Stacked 44 high to 22 mm, these sheets form the core of a ten-pole motor's rotor. With 20,000 motors a year, 880,000 are needed.

- The core presses on a shaft's knurl, 16 mm across, and passes on up to 1.1 N m.
- Ten arc magnets are bonded round it. Their inner radius is 22.5 mm and each spans 33°, at a pitch of 36°. They must sit evenly without a jig.
- The magnets give about 0.3 T in the air gap, at a radius of 29.5 mm.
- The rotor turns at 1,500 rpm only 0.5 mm from the stator, so the outline must run true to the bore.
- The finished rotor is balanced by adding weight within the core.
- The stack must leave the press in one piece.

At 880,000 sheets a year this is a progressive-die part, in 0.5 mm M400-50A. The bore is pierced early, and the outline is blanked last, which pushes the sheet down onto the stack. Pilots in the sheet's own holes keep the two on one centre within a few hundredths of a millimetre, little against a gap of 0.5 mm.

The bore is 15.92 mm, a 0.08 mm press on the knurl. The outside radius is 22.45 mm, which leaves 0.05 mm for adhesive under the magnets. The gaps between magnets are 3°, or 1.18 mm at the core, so ten nibs 0.9 mm wide space them.

Half a pole's flux, 0.3 T over about 9 mm, needs only 2 mm of steel at 1.5 T. That leaves room for five 4 mm holes at a radius of 14 mm, with 6.4 mm of steel outside them. They take the die's pilot and later the balancing putty. Between them stand five half-sheared pegs, 0.3 mm high and 0.02 mm tight in the next sheet's pits, which lock the stack. With pegs on all 44 sheets, each stack would also lock to the one before it. So a punch that acts once a stack pierces the first sheet with five 2 mm through holes in place of its pegs, and the second sheet's pegs hold in those. The model draws the sheet with pegs, or the first one when `FIRST_SHEET` is set to `True`.

The model, in build123d:

```python
"""Rotor lamination. Its pegs point to the rear."""

from build123d import *

SHEET_T = 0.5
LOCK_D, LOCK_H, LOCK_PRESS = 2, 0.3, 0.02  # half-sheared pegs, each tight in the next sheet's pit
FIRST_SHEET = False  # True draws the first of each stack: through holes and no pegs, so that it stays free of the stack before
STATOR_BORE = 60
SLOT_CORNER = 0.4
POLES = 10
AIR_GAP = 0.5
MAGNET_T = 7
BOND = 0.05
MAGNET_R = STATOR_BORE / 2 - AIR_GAP
ROTOR_R = MAGNET_R - MAGNET_T
NIB_W, NIB_H, ROTOR_HOLES, ROTOR_HOLE, ROTOR_HOLE_R = 0.9, 1, 5, 4, 14
KNURL_D = 16
KNURL_PRESS = 0.08
BASE = (Align.CENTER, Align.CENTER, Align.MIN)

with BuildPart() as sheet:
    with BuildSketch():
        Circle(ROTOR_R - BOND)
        with PolarLocations(ROTOR_R, POLES, start_angle=180 / POLES):
            RectangleRounded(2 * NIB_H, NIB_W, SLOT_CORNER)  # nibs that space the magnets
        with PolarLocations(ROTOR_HOLE_R, ROTOR_HOLES):
            Circle(ROTOR_HOLE / 2, mode=Mode.SUBTRACT)  # take the pilots and the balancing putty
        Circle((KNURL_D - KNURL_PRESS) / 2, mode=Mode.SUBTRACT)
    extrude(amount=SHEET_T)
    with PolarLocations(ROTOR_HOLE_R, ROTOR_HOLES, start_angle=180 / ROTOR_HOLES):
        Cylinder(LOCK_D / 2, SHEET_T if FIRST_SHEET else LOCK_H, align=BASE, mode=Mode.SUBTRACT)
        if not FIRST_SHEET:
            with Locations((0, 0, SHEET_T)):
                Cylinder((LOCK_D + LOCK_PRESS) / 2, LOCK_H, align=BASE)

result = sheet.part
```
